Needed: the fixed foot of a six-axis welding robot, 300 a year. It holds the first joint's reducer and lets the cables in. Datum: foot plane z = 0, joint axis upright, x forward.

- Pedestal: four M16 on a 310 mm square; two 10 mm dowels at (120, 150) and (−120, −150), whose distance scatters slightly.
- Reducer's fixed output: 150 mm pilot, face at z = 80, nine M12 × 40 on a 118 circle, driven from below. Its case, up to 222 across, turns above z = 86.
- A 50 mm cable tube passes up the axis, held from below by four M5 on a 64 circle.
- Old grease leaves the reducer through a 6 mm hole at 260° on the 118 circle and must reach the outside.
- Connector plate 224 × 124, face at x = −290, middle at z = 68; eight M5, at (±104, ±42) and (±38, ±55) across and up from its middle.
- Protective earth: an M6 screw at (−240, 82, 98), facing the connector plate.
- A 20 mm stop pin at x = −198, seated from z = 141 down, is struck at z = 160 with 23 kN. The turning lug that strikes it hangs to z = 146, 180 to 208 mm from the axis.
- A turning skirt, 350 across, begins at z = 162. Its zero mark, a 4 mm notch, is at x = 46 on the left.
- Overturning 1.4 kN·m; dust and splashes.

A drum, a deck and a cable box in one piece, at 300 a year, make a cored sand casting. I choose ductile iron because of the stop. With a 36 mm socket, 23 kN at z = 160 presses the pin's hole with a peak of about 230 MPa, so I want iron that yields before it cracks. A boss 52 mm across at its root surrounds the socket.

The drum is 350 mm across with 10 mm walls, which clears the turning case. It ends at z = 158, 4 mm under the skirt. The deck is 20 mm thick where the reducer sits, so the M12 × 40 screws reach 20 mm into it.

Splashes that pass the 4 mm gap collect in the trough round the reducer's seat, with its floor at z = 76 and its rim at z = 84. Without an outlet it holds about half a litre; then water seeps past the reducer's joint to the cables. So an 8 mm hole drains it through the drum's front wall. The hole's middle is at z = 78, which puts its lowest point 2 mm under the floor, so that the scatter of the casting leaves no sill.

The foot has one reamed dowel hole and one slot that points at it, 2 mm longer than wide. The slot takes up the scatter of the pedestal's dowels.

Grease drops from the deck into a drilled rib and leaves at an M12 plug in the drum's side, where a hand can reach it. The box behind is open to the drum, and its 190 × 96 mm window also carries the core.

The model, in CadQuery:

```python
"""Base."""

import math
import cadquery as cq

DRAFT = 1.5
STOCK = 2.5
LEAD_IN = 0.6
NOTCH, SLIP = 4, 0.02  # zero marks: a notch on each side of a joint, lined up by a gauge key; play of a dowel in the piece that comes off
PITCH = {5: 0.8, 6: 1.0, 12: 1.75}
CLEAR = {12: 13.5, 16: 18}
O_RING, O_GROOVE = 2, (2.6, 1.6)  # cord, and width and depth of its groove
J1_OUTPUT, J1_OUT_CIRCLE, J1_OUT_COUNT, J1_BORE = 150, 118, 9, 50
FOOT, FOOT_T, FOOT_BOLTS, BOLT_SEAT = 380, 22, 310, 20
FOOT_DOWEL, FOOT_DOWELS = (10, 24), [(120, 150), (-120, -150)]
FOOT_SLOT_RUN = 2  # the first dowel locates the foot; the second clocks it, in a slot that points at the first and is this much longer than wide
DRUM, DRUM_H, IRON_WALL = 350, 158, 10
BOX_X, BOX_W, BOX_H, NECK_X, NECK_W = -290, 240, 138, -198, 180  # the connector box, and the neck that joins it to the drum
DECK_UNDER, DECK_TOP = 60, 80
EARTH_AT = (-240, 82, 98)
EARTH_BOSS = 26
DRAIN_ANGLE, DRAIN_BORE, DRAIN_SEAL, DRAIN_Z, DRAIN_RIB, DRAIN_PLUG = 260, 6, 8, 70, 22, 12  # J1 grease outlet: down between two carrier screws, then along a rib to the drum's wall
SPLASH_BORE, SPLASH_Z, SPLASH_RUN = 8, 78, 28  # splash drain in the drum's front wall: it runs in past the trough's rounded corner, 2 under the floor
PLATE_W = 224
PLATE_H = 124
PLATE_Z = 68
PLATE_WINDOW = (190, 96, 8)
PLUG_Y = (68, 8)
STOP_R = 198
STOP_PIN = 20
STOP_SOCKET = 36
STOP_SLEEVE = (32, 28)
J1_MARK_X = 46
J1_TUBE = 46
J1_TUBE_CIRCLE = 64
UP, DOWN, LEFT, RIGHT, FRONT, REAR = (0, 0, 1), (0, 0, -1), (0, 1, 0), (0, -1, 0), (1, 0, 0), (-1, 0, 0)
CENTRE = [(0, 0)]


def facing(way, x=0, y=0, z=0):
    """The plane through a point that looks the given way."""
    return cq.Plane((x, y, z), LEFT if way[0] else FRONT, way)


def ring(circle, count, start=0):
    return [(circle / 2 * math.cos(a), circle / 2 * math.sin(a)) for a in (math.radians(start + 360 * k / count) for k in range(count))]


def grid(w, h):
    return [(a * w / 2, b * h / 2) for a, b in ((-1, -1), (1, -1), (1, 1), (-1, 1))]


def outline(corners, plane="XY"):
    """A closed outline through corners (u, v) or (u, v, radius)."""
    spots = [cq.Vector(c[0], c[1]) for c in corners]
    sheet, last = cq.Workplane(plane), None
    for k, (corner, p) in enumerate(zip(corners, spots)):
        radius = corner[2] if len(corner) > 2 else 0
        a, b = (spots[k - 1] - p).normalized(), (spots[(k + 1) % len(spots)] - p).normalized()
        half = math.acos(a.dot(b)) / 2
        reach = radius / math.tan(half)
        start, end = p + a * reach, p + b * reach
        if last is None:
            sheet = sheet.moveTo(start.x, start.y)
        elif (start - last).Length > 1e-6:
            sheet = sheet.lineTo(start.x, start.y)
        if radius:
            middle = p + (a + b).normalized() * (radius / math.sin(half) - radius)
            sheet = sheet.threePointArc((middle.x, middle.y), (end.x, end.y))
        last = end
    return sheet.close()


def oblong(w, h, radius, plane):
    return outline([(u, v, radius) for u, v in grid(w, h)], plane)


def spun(corners):
    """A round piece from its half section (radius, z)."""
    return outline(corners, "XZ").revolve(360, (0, 0), (0, 1))


def face(plane, d, height=12, points=CENTRE):
    """A flat face: all that stands over the plane within a circle is cleared."""
    return cq.Workplane(plane).pushPoints(points).circle(d / 2).extrude(height)


def seat(x, z, d, depth):
    """An H7 bore with a lead-in."""
    r = d / 2
    return spun([(0, 0), (r + LEAD_IN, 0), (r, -LEAD_IN), (r, -depth), (0, -depth)]).translate((x, 0, z))


def holes(plane, points, d, depth):
    return cq.Workplane(plane).pushPoints(points).circle(d / 2).extrude(-depth)


def taps(plane, points, d, depth):
    """Tapped holes; the core hole goes three pitches further."""
    return holes(plane, points, d, depth).union(holes(plane, points, d - PITCH[d], depth + 3 * PITCH[d]))


def dowel_slot(points, d, depth, run):
    """A slot at the second of two dowels, in line with the first; its flanks fit the dowel."""
    (x1, y1), (x2, y2) = points
    plane = cq.Plane((x2, y2, 0), (x1 - x2, y1 - y2, 0), DOWN)
    return oblong(run + d, d, d / 2, plane).extrude(-depth, clean=False)


def box_plan(rear, front, grow, radius, z):
    """The connector box on its neck, seen from above."""
    side = [(rear, BOX_W / 2 + grow, radius), (NECK_X + grow, BOX_W / 2 + grow, radius), (NECK_X + grow, NECK_W / 2 + grow, radius), (front, NECK_W / 2 + grow, radius)]
    return outline([(x, -y, r) for x, y, r in side] + side[::-1], facing(UP, z=z))


CONNECTOR_FACE = facing(REAR, BOX_X, 0, PLATE_Z)
PLATE_SCREWS = grid(PLATE_W - 16, PLATE_H - 40) + grid(sum(PLUG_Y), PLATE_H - 14)
EARTH = cq.Plane(EARTH_AT, UP, REAR)
DRAIN_AT = ring(J1_OUT_CIRCLE, 1, DRAIN_ANGLE)
DRAIN = facing(RIGHT, DRAIN_AT[0][0], -DRUM / 2 - 3, DRAIN_Z)
FOOT_DOWEL_HOLE = (FOOT_DOWEL[0] + SLIP, FOOT_DOWEL[1] / 2 + 1)
BASE_CUTS = [
    # foot
    face(facing(DOWN), 700),
    # underside of the deck
    face(facing(DOWN, z=DECK_UNDER), J1_OUTPUT + 10, 6),
    # guard tube passage
    holes(facing(DOWN, z=DECK_UNDER), CENTRE, J1_BORE + 1, DECK_TOP - DECK_UNDER + 1),
    # carrier screws
    holes(facing(DOWN, z=DECK_UNDER), ring(J1_OUT_CIRCLE, J1_OUT_COUNT), CLEAR[12], DECK_TOP - DECK_UNDER + 8),
    # guard tube screws
    taps(facing(DOWN, z=DECK_UNDER), ring(J1_TUBE_CIRCLE, 4, 45), 5, 11),
    # reducer boss
    face(facing(UP, z=DECK_TOP + 4), J1_OUTPUT + 30, 6),
    # carrier pilot
    seat(0, DECK_TOP + 4, J1_OUTPUT, 4),
    # pocket for the drain's O-ring
    holes(facing(UP, z=DECK_TOP), DRAIN_AT, DRAIN_SEAL + 2 * O_RING, O_GROOVE[1]),
    # grease outlet
    holes(facing(UP, z=DECK_TOP), DRAIN_AT, DRAIN_BORE, DECK_TOP - DRAIN_Z),
    # drain
    holes(DRAIN, CENTRE, DRAIN_PLUG - PITCH[DRAIN_PLUG], round(DRAIN_AT[0][1] - DRAIN.origin.y) + 4),
    # drain plug
    taps(DRAIN, CENTRE, DRAIN_PLUG, 18),
    # splash drain
    holes(facing(FRONT, DRUM / 2 + 3, 0, SPLASH_Z), CENTRE, SPLASH_BORE, SPLASH_RUN),
    # bolt seats
    face(facing(UP, z=BOLT_SEAT), 34, 3, grid(FOOT_BOLTS, FOOT_BOLTS)),
    # foot bolts
    holes(facing(DOWN), grid(FOOT_BOLTS, FOOT_BOLTS), CLEAR[16], FOOT_T),
    # foot dowel
    holes(facing(DOWN, *FOOT_DOWELS[0]), CENTRE, *FOOT_DOWEL_HOLE),
    # foot dowel slot
    dowel_slot(FOOT_DOWELS, *FOOT_DOWEL_HOLE, FOOT_SLOT_RUN),
    # stop pad
    face(facing(UP, -STOP_R, 0, BOX_H + 3), STOP_SLEEVE[0] + 4, 5),
    # stop pin
    seat(-STOP_R, BOX_H + 3, STOP_PIN, STOP_SOCKET),
    # J1 zero mark
    cq.Workplane("XY", origin=(J1_MARK_X, DRUM / 2 - 11, DRUM_H)).slot2D(22 + NOTCH, NOTCH, 90).extrude(-5),
    # connector face
    face(CONNECTOR_FACE, 320),
    # connector plate screws
    taps(CONNECTOR_FACE, PLATE_SCREWS, 5, 10),
    # earth boss
    face(EARTH, EARTH_BOSS - 4, 4),
    # earth screw
    taps(EARTH, CENTRE, 6, 11),
]


def base_skin():
    foot = oblong(FOOT + 1, FOOT + 1, 30, facing(UP, z=-STOCK)).extrude(FOOT_T + STOCK, taper=DRAFT).faces(">Z").edges().fillet(4)
    drum = spun([(0, 5), (DRUM / 2 + 11, 5), (DRUM / 2 + 10, FOOT_T + 1), (DRUM / 2 + 4, FOOT_T + 4, 10), (DRUM / 2, DRUM_H, 3), (0, DRUM_H)])
    box = box_plan(BOX_X - 5.8, -60, 4, 10, -STOCK).extrude(BOX_H + STOCK, taper=DRAFT).faces(">Z").edges().fillet(5)
    stop = cq.Workplane(facing(UP, -STOP_R, 0, BOX_H - 2)).circle((STOP_SLEEVE[0] + 3) / 2).extrude(7, taper=5)
    return foot.union(drum).union(box).union(stop)


def base_cores():
    """The room over the deck, and the room under it that runs on into the connector box."""
    inside, boss, floor = DRUM / 2 - IRON_WALL, J1_OUTPUT / 2 + 10, DECK_TOP - 4
    upper = spun([(0, DECK_TOP + 4 + STOCK), (boss, DECK_TOP + 4 + STOCK), (boss + 2, floor, 4), (inside + 2, floor, 10), (inside, DRUM_H), (inside - 2, DRUM_H + 25), (0, DRUM_H + 25)])
    rib = oblong(DRAIN_RIB, DRAIN_RIB - 1, 8, DRAIN).extrude(boss - 8 + DRAIN.origin.y)
    lower = spun([(0, -30), (150, -30), (152, -STOCK), (152, FOOT_T - 2, 4), (inside + 3, FOOT_T + 4, 6), (inside + 3, DECK_UNDER + 3, 10), (80, DECK_UNDER + 3, 4), (76, DECK_UNDER - STOCK),
                  (J1_TUBE / 2 - 2, DECK_UNDER - STOCK), (J1_TUBE / 2 - 3, DECK_TOP + 4 + STOCK), (0, DECK_TOP + 4 + STOCK)])
    room = (
        box_plan(BOX_X + 16, -85, -IRON_WALL, 10, IRON_WALL)
        .extrude(BOX_H - 2 * IRON_WALL)
        .faces(">Z").edges().fillet(6)
        .cut(spun([(0, DECK_UNDER), (DRUM / 2 + 3, DECK_UNDER, 6), (DRUM / 2 + 3, BOX_H - 26), (DRUM / 2 + 38, BOX_H - 22), (DRUM / 2 + 40, DRUM_H), (0, DRUM_H)]))
    )
    # boss round the stop pin
    stop_boss = (
        cq.Workplane(facing(DOWN, -STOP_R, 0, BOX_H - 4))
        .circle((STOP_PIN + 32) / 2)
        .extrude(STOP_SOCKET + 2, taper=5)
        .faces("<Z").edges().fillet(6)
    )
    earth_boss = (
        cq.Workplane(EARTH)
        .workplane(offset=EARTH_AT[0] - NECK_X)
        .circle(EARTH_BOSS / 2)
        .extrude(NECK_X - EARTH_AT[0] + STOCK, taper=4)
    )
    window = oblong(*PLATE_WINDOW, facing(REAR, BOX_X + 20, 0, PLATE_Z)).extrude(32)
    lower = lower.union(room).cut(stop_boss).cut(earth_boss).cut(rib).union(window)
    return upper.cut(rib), lower


base = base_skin()
for core in base_cores():
    base = base.cut(core)
for tool in BASE_CUTS:
    base = base.cut(tool, clean=False)

result = base
```
